- Needed: 80,000 a year, two for each pool vacuum.
- Job: a free-running wheel that carries the robot with its axle 39.5 mm above the pool floor.
- Axle: stainless pin, 5 mm, held at both ends. Datum: the axle's centre line, at the face of the inner boss; outward is positive.
- End stops: the boss at 0 and the cover's seat at +11.6 mm.
- Room: from −9 to +10.5 mm along the axle, within a radius of 40.7 mm; close to the axle, between the two stops.
- Load: 31 N when the robot is set down full of water on the pool's edge; a few newtons under water.
- Speed: about 40 rpm.
- Environment: chlorinated water at 5 to 35 °C, with fine grit; no grease.

The axle height fixes the tread at 79 mm. PP is light, takes no harm from pool water and runs on wet stainless steel without grease. The tread's middle lies level with the hub's inner end and the bore is tapered, so the wheel leans a little and bears on a short length at that end. If only 2 mm bears, 31 N gives 31 / (5 × 2) = 3.1 MPa at a standstill, about a tenth of PP's yield strength, and 5 N under water gives 0.5 MPa at 40 rpm, so the hub needs no bush.

The wheel is injection moulded as a dish: a 3 mm web, a rim about 3 mm thick and 12.5 mm wide, and an open back. Six ribs, 1.6 mm thick, tie rim to hub without a thick section. The smooth face and the tread lie in the cavity, and the ribs on the core.

The hub is 11 mm long, which leaves 0.6 mm of end play between the stops. Its bore is 5.25 mm in the middle and widens slightly toward both ends, so two core pins can draw out. A 3.5 mm radius rounds the outer edge of the tread.

CAD program (CadQuery, mm):

```python
"""Side wheel. Axis along Z, the smooth outer face at z = 0, open toward -Z. +Z points outward; the brief's datum, the face of the inner boss, is at z = -8."""

from math import radians, tan
import cadquery as cq

BODY_WALL = 3
FINE_DRAFT = 0.6
LEAD_IN = 0.4
WHEEL_R, WHEEL_X, WHEEL_W = 39.5, 122, 12.5  # WHEEL_X: the outer face
AXLE_D = 5
HUB_X0 = 114
HUB_X1 = 125.3
RUN_PLAY = 0.3


def slope(angle):
    return tan(radians(angle))


def rib(x0, x1, y0, y1, root, tip, draft=FINE_DRAFT):
    """A rib or pocket along Z with these sizes at its root, drafted toward its tip."""
    inset = abs(tip - root) * slope(draft)
    return (
        cq.Workplane("XY", origin=((x0 + x1) / 2, (y0 + y1) / 2, root))
        .rect(x1 - x0, y1 - y0)
        .workplane(offset=tip - root)
        .rect(x1 - x0 - 2 * inset, y1 - y0 - 2 * inset)
        .loft(ruled=True)
    )


def bore(d, mouth, end, lead=LEAD_IN, draft=0):
    """A hole along Z, d across at its end, with a lead-in chamfer at its mouth."""
    way, r = 1 if end > mouth else -1, d / 2 + (abs(end - mouth) - lead) * slope(draft)
    return (
        cq.Workplane("XZ")
        .polyline([(0, mouth), (r + lead, mouth), (r, mouth + way * lead), (d / 2, end), (0, end)])
        .close()
        .revolve(360, (0, 0, 0), (0, 1, 0))
    )


hub0, hub1 = HUB_X0 + RUN_PLAY - WHEEL_X, HUB_X1 - WHEEL_X
section = (
    cq.Sketch()
    .polygon([
        (0, hub0),
        (4.8, hub0),
        (5, -BODY_WALL),
        (WHEEL_R - 3.2, -BODY_WALL),
        (WHEEL_R - 2.9, -WHEEL_W),
        (WHEEL_R, -WHEEL_W),
        (WHEEL_R - 0.2, 0),
        (5, 0),
        (4.8, hub1),
        (0, hub1),
        (0, hub0),
    ])
    .vertices(cq.selectors.NearestToPointSelector((WHEEL_R - 0.2, 0, 0)))
    .fillet(3.5)
    .reset()
    .vertices(cq.selectors.NearestToPointSelector((WHEEL_R - 3.2, -BODY_WALL, 0)))
    .fillet(1)
    .reset()
)
wheel = cq.Workplane("XZ").placeSketch(section).revolve(360, (0, 0, 0), (0, 1, 0))

spoke = rib(4, WHEEL_R - 1.8, -0.8, 0.8, 0.5 - BODY_WALL, hub0 + 0.8)
for i in range(6):
    wheel = wheel.union(spoke.rotate((0, 0, 0), (0, 0, 1), 60 * i))

for end in (hub0, hub1):
    wheel = wheel.cut(bore(AXLE_D + 0.25, end, -BODY_WALL / 2, draft=FINE_DRAFT))

result = wheel
```
